- First gear of a robot's waist drive, on the motor's shaft.
- Distances are downward from the motor's mounting face. The shaft is 35 mm across, from a collar at 7 mm to its end at 75 mm, with a 10 x 8 x 50 key and an M10 thread in the end.
- It drives a gear of 88 teeth, module 2.5, whose axis is 140 mm away and whose teeth lie from 41 to 74 mm.
- Motor and pinion go in together through a 114.3 mm bore.
- 30 N m steadily and 60 N m at peak, both ways, at up to 3,100 rpm.
- It runs in grease, and should have little backlash.
- Finishing of hardened teeth is bought outside.
- 300 a year.

A centre distance of 140 mm at module 2.5 leaves 24 teeth, 60 mm on the pitch circle and 65 over the tips, which passes the 114.3 mm bore easily.

At peak the teeth push with 60 / 0.03 = 2,000 N. Over the 33 mm that mesh, that is about 70 MPa at the root, so strength is no trouble; wear from years of reversing is. Hence 16MnCr5, hobbed and case-hardened, with the bore ground and the flanks honed true to it.

The teeth are 36 mm wide and overlap the mating gear at both ends, so its full width always works. A 50 mm hub carries on up to the motor's collar. It is smaller than the teeth's root, 53.75 mm, so the hob runs out freely.

At 69 mm the gear ends 1 mm past the shaft. A washer and screw there clamp it against the collar, not against the shaft's end. The keyway is broached right through and leaves 4.2 mm of hub over it.

CAD program (CadQuery, mm):

```python
"""J1 pinion. z = 0 is its lower end, 76 mm below the motor's mounting face, and z rises toward the motor."""

import math
import cadquery as cq

LEAD_IN = 0.6

# Spur teeth are hobbed to full thickness and case-hardened; the backlash is then honed off their flanks, to ISO 1328 grade 6
module, count, width, backlash = 2.5, 24, 36, 0.12
tip_d = module * (count + 2)

hub_d, length = 50, 69
shaft = 35
key_width, key_way = 10, 3.3  # DIN 6885


def polar(radius, angle):
    return radius * math.cos(math.radians(angle)), radius * math.sin(math.radians(angle))


def tooth_angle(module, count, backlash, radius):
    """Half the angle that a 20 degree involute tooth takes up at a radius, in degrees."""
    involute = lambda a: math.tan(a) - a
    pitch_r, pressure = module * count / 2, math.radians(20)
    roll = math.acos(min(1, pitch_r * math.cos(pressure) / radius))
    return math.degrees((math.pi * module / 2 - backlash) / (2 * pitch_r) + involute(pressure) - involute(roll))


def tooth_gap(module, count, backlash, z0, z1):
    """The gap between two teeth, about +x."""
    radii = [module * (count / 2 + k) for k in (-1.25, -0.7, -0.2, 0.4, 1.1)]
    flank = [polar(r, 180 / count - tooth_angle(module, count, backlash, r)) for r in radii]
    other, beyond = [(x, -y) for x, y in flank], (radii[-1] + module, 0)
    return (
        cq.Workplane("XY", origin=(0, 0, z0))
        .moveTo(*flank[0])
        .spline(flank[1:], includeCurrent=True)
        .lineTo(*beyond)
        .lineTo(*other[-1])
        .spline(other[-2::-1], includeCurrent=True)
        .close()
        .extrude(z1 - z0)
    )


gear = (
    cq.Workplane("XY")
    .circle(tip_d / 2)
    .extrude(width)
    .faces(">Z")
    .edges()
    .chamfer(LEAD_IN)
    .union(cq.Workplane("XY").circle(hub_d / 2).extrude(length))
    .cut(cq.Workplane("XY").circle(shaft / 2).extrude(length))
    .faces("<Z or >Z")
    .edges()
    .chamfer(LEAD_IN)
)

keyway = cq.Workplane("XY").box(shaft / 2 + key_way, key_width, length, centered=(False, True, False))
gear = gear.cut(keyway)

# Spur teeth, with a tooth on +x
gap = tooth_gap(module, count, backlash, -1, width + 1)
for k in range(count):
    gear = gear.cut(gap.rotate((0, 0, 0), (0, 0, 1), 360 * (k + 0.5) / count))

result = gear
```
